- Moving grip of a cable tie tensioner. Datum: main pivot, at rest, "ahead" along the base handle's nose flat.
- Pivot: between ears 17.1 mm apart, on a 4.7 mm shank.
- Nose: rests on the flat, 6.2 mm below datum. After 30° of squeeze the handle stops on an edge 3.5 mm below, 13 to 15 mm behind.
- Pawl: 11.2 mm wide; rivet (4.7 mm shank, 3.7 mm tail) 54.6 mm ahead, 1.3 mm above. It presses a 9.5 mm strap on a face 12.3 mm ahead of its pin, top leaning 6.5° forward, with up to 1,200 N. The strap leaves upward.
- Cutter lever: cheeks 17.1 mm apart, floating 0.3 mm each way. Its 7 mm sleeve sweeps 22 to 35 mm ahead, at datum height.
- Return spring: 33 N at rest, up to 64 N with the handle squeezed and the lever shut; 1.2 mm wire hook, 5.6 mm inside, 21 mm behind, 24 mm above.
- Hand: 150 N, 120 mm from the pivot along the grip.
- 50,000 a year.

The hand load suits a tapering channel in 1.8 mm S355 sheet: at the worst place, 45 mm behind the pivot, it is about 11 mm deep, and 150 N at 75 mm gives some 125 MPa.

The channel is 15.5 mm wide, so it clears the lever's cheeks even when the two float to opposite sides: of 0.8 mm a side, 0.2 mm is left. Pads 0.5 mm high, embossed round the pivot, bring it to 16.5 mm between the ears. A notch in the lower edge clears the sleeve.

The strap's thrust decides the nose. Both side walls fold across the front, one over the other, and each reaches 4.8 mm past the middle, so each plate spans the whole strap. The back stops short of them, which leaves the outlet.

The spring's tab is lanced from the back, 2.8 mm wide, and needs no extra piece. A progressive die does all of it. The inner nose plate is folded a station before the outer, so they never slide past each other.

The model, in CadQuery:

```python
"""Tension handle.

The main pivot is the z axis and the back runs along x, with the grip toward +x.
At rest the handle stands turned 15.3 degrees from the base handle's nose flat, grip end up.
The nose is measured from the pawl pin, square to the nose wall.
"""

from math import cos, radians, sin, tan
import cadquery as cq

SHEET = 1.8
FOLD_R = 1.5  # inside the small folds
FOLD = SHEET + FOLD_R
HANDLE_W = 16.5
SIDE_PLAY = 0.3  # between nested walls, with room for the coat
LEVER_W = HANDLE_W + 2 * (SIDE_PLAY + SHEET)
UNTRIMMED = 40  # a channel's walls are drawn this high, then trimmed to its outline
PAWL_PIN = (-54.6, 1.3)
PIN_HOLE, PIN_TAIL = 5, 4
PLATE_TOP = -6.2
TENSION_ANGLE, TENSION_BACK, TENSION_R, TENSION_END = 15.3, 24.5, 4.5, 120
PAD_D, PAD_H = 9, 0.5  # embossed round the pivot: they centre it between the ears, so that it always clears the lever's cheeks
TENSION_W = HANDLE_W - 2 * PAD_H
BACK_FRONT, STEP_R = -49.7, 1.5  # the back ends short of the nose, which leaves the strap's outlet
NOSE_ANGLE, WALL_FRONT, WALL_TOP = 6.5, -16, 4.2
WALL_GAP = 0.1  # between the two plates of the nose wall
WALL_FACE = WALL_FRONT + 2 * SHEET + WALL_GAP
WALL_REACH = 4.8  # each plate passes the middle by half the widest strap
SPARE_HOLE, SPARE_D = (10.2, 7), 3
TENSION_GRIP = [(TENSION_END, 18, 4), (30, 12.7, 45), (17.8, 2.5, 1), (17.6, 1, 0.9), (13.2, -0.1, 0.9), (11.7, 2.6, 1.5)]
TENSION_EAR = [(7, 2, 1), (7, -7, 6.5), (-7, -7, 6.5)]
EAR_ROOT, NOTCH_REAR, NOTCH_FRONT, NOTCH_TOP = 47, 33, 19, 1  # the notch clears the drive sleeve
ANCHOR_X, ANCHOR_H, ANCHOR_FOOT = 24, 6, 3  # the return spring's tab, lanced without reliefs
POST_W = 2.8  # the tab's width, which the spring's hook goes round


def turned(corners, angle, about=(0, 0)):
    """Corners turned about the origin, then moved to a pivot."""
    c, s = cos(radians(angle)), sin(radians(angle))
    return [(about[0] + x * c - y * s, about[1] + x * s + y * c, *rest) for x, y, *rest in corners]


def on_plate(x):
    """The y, measured from the pawl pin along the nose wall, at which a point stands on the base handle's nose flat."""
    return (PLATE_TOP - PAWL_PIN[1] - x * sin(radians(NOSE_ANGLE))) / cos(radians(NOSE_ANGLE))


NOSE_TILT = NOSE_ANGLE - TENSION_ANGLE
[PAWL_AT] = turned([PAWL_PIN], -TENSION_ANGLE)
WALL_FOOT = on_plate(WALL_FRONT)
TENSION_EDGE = TENSION_GRIP + TENSION_EAR + turned([(EAR_ROOT, WALL_FOOT, 1), (NOTCH_REAR, WALL_FOOT, 1), (NOTCH_REAR, NOTCH_TOP, 4),
                                                    (NOTCH_FRONT, NOTCH_TOP, 4), (NOTCH_FRONT, WALL_FOOT, 1)], NOSE_TILT, PAWL_AT)
STEP = (BACK_FRONT, PAWL_AT[1] + WALL_TOP / cos(radians(NOSE_TILT)) + (BACK_FRONT - PAWL_AT[0]) * tan(radians(NOSE_TILT)), STEP_R)
WALL_PLATES = ((1, WALL_FRONT), (-1, WALL_FACE - SHEET))  # the side that each is folded from, and its front
ANCHOR_FLAT = ANCHOR_H + ANCHOR_FOOT - 3 * FOLD_R + radians(180) * (FOLD_R + 0.38 * SHEET)


def outline(sketch, corners):
    """A polygon with a radius of its own at each corner, drawn on a workplane."""
    points = [cq.Vector(x, y) for x, y, _ in corners]
    for i, (at, (*_, radius)) in enumerate(zip(points, corners)):
        come = (at - points[i - 1]).normalized()
        go = (points[(i + 1) % len(points)] - at).normalized()
        half = come.getAngle(go) / 2
        reach = radius * tan(half)
        start, end = at - come * reach, at + go * reach
        sketch = sketch.lineTo(start.x, start.y) if i else sketch.moveTo(start.x, start.y)
        if radius:
            middle = at + (go - come).normalized() * (radius / cos(half) - radius)
            sketch = sketch.threePointArc((middle.x, middle.y), (end.x, end.y))
    return sketch.close()


def u_section(back, width, radius, legs):
    """The corners of a channel's section, drawn as (y, z), from its back to y = legs."""
    z, inner_y, inner_z, inner_r = width / 2, back - SHEET, width / 2 - SHEET, radius - SHEET
    return [(back, z, radius), (back, -z, radius), (legs, -z, 0), (legs, -inner_z, 0),
            (inner_y, -inner_z, inner_r), (inner_y, inner_z, inner_r), (legs, inner_z, 0), (legs, z, 0)]


def l_section(corner, legs, radius):
    """A folded strip: its outside corner, and how far its two legs reach from there."""
    (x, y), (dx, dy) = corner, legs
    tx, ty = SHEET * dx / abs(dx), SHEET * dy / abs(dy)
    return [(x, y, radius + SHEET), (x + dx, y, 0), (x + dx, y + ty, 0), (x + tx, y + ty, radius), (x + tx, y + dy, 0), (x, y + dy, 0)]


handle = outline(
    cq.Workplane("YZ", origin=(BACK_FRONT - STEP_R, 0, 0)),
    u_section(TENSION_BACK, TENSION_W, TENSION_R, -UNTRIMMED),
).extrude(TENSION_END - BACK_FRONT + STEP_R)
wall = turned([(WALL_FRONT, WALL_FOOT, 0), (WALL_FRONT, WALL_TOP, 0)], NOSE_TILT, PAWL_AT)
side_view = [STEP, (BACK_FRONT, TENSION_BACK, 0), (TENSION_END, TENSION_BACK, 0), *TENSION_EDGE, *wall]
handle = handle.intersect(outline(cq.Workplane("XY"), side_view).extrude(TENSION_W, both=True))

# the walls run on, and fold one over the other into the nose wall
for side, front in WALL_PLATES:
    plate = l_section((front, side * TENSION_W / 2), (PIN_HOLE - front, -side * (TENSION_W / 2 + WALL_REACH)), FOLD_R)
    handle = handle.union(
        outline(cq.Workplane("XZ", origin=(0, WALL_TOP, 0)), plate)
        .extrude(WALL_TOP - WALL_FOOT)
        .rotate((0, 0, 0), (0, 0, 1), NOSE_TILT)
        .translate((*PAWL_AT, 0))
    )

# the return spring's tab is lanced from the back
handle = handle.cut(
    cq.Workplane("XY", origin=(ANCHOR_X - FOLD_R, TENSION_BACK, 0))
    .box(ANCHOR_FLAT, 2 * SHEET, POST_W, centered=(False, True, True))
)
for fold in (
    l_section((ANCHOR_X + SHEET, TENSION_BACK), (-FOLD - SHEET, -SHEET - ANCHOR_H / 2), FOLD_R),
    l_section((ANCHOR_X, TENSION_BACK - 2 * SHEET - ANCHOR_H), (SHEET + ANCHOR_FOOT, SHEET + ANCHOR_H / 2), FOLD_R),
):
    handle = handle.union(outline(cq.Workplane("XY"), fold).extrude(POST_W / 2, both=True))

for side in (1, -1):
    pad = cq.Workplane(obj=cq.Solid.makeCone(
        PAD_D / 2 + PAD_H, PAD_D / 2, PAD_H, pnt=cq.Vector(0, 0, side * TENSION_W / 2), dir=cq.Vector(0, 0, side)
    ))
    handle = handle.union(pad).cut(pad.translate((0, 0, -side * SHEET)))

handle = (
    handle
    .cut(cq.Workplane("XY").circle(PIN_HOLE / 2).extrude(LEVER_W, both=True))
    .cut(cq.Workplane("XY").center(*SPARE_HOLE).circle(SPARE_D / 2).extrude(LEVER_W, both=True))
    .cut(cq.Workplane("XY").center(*PAWL_AT).circle(PIN_HOLE / 2).extrude(LEVER_W))
    .cut(cq.Workplane("XY").center(*PAWL_AT).circle(PIN_TAIL / 2).extrude(-LEVER_W))
)

result = handle
```
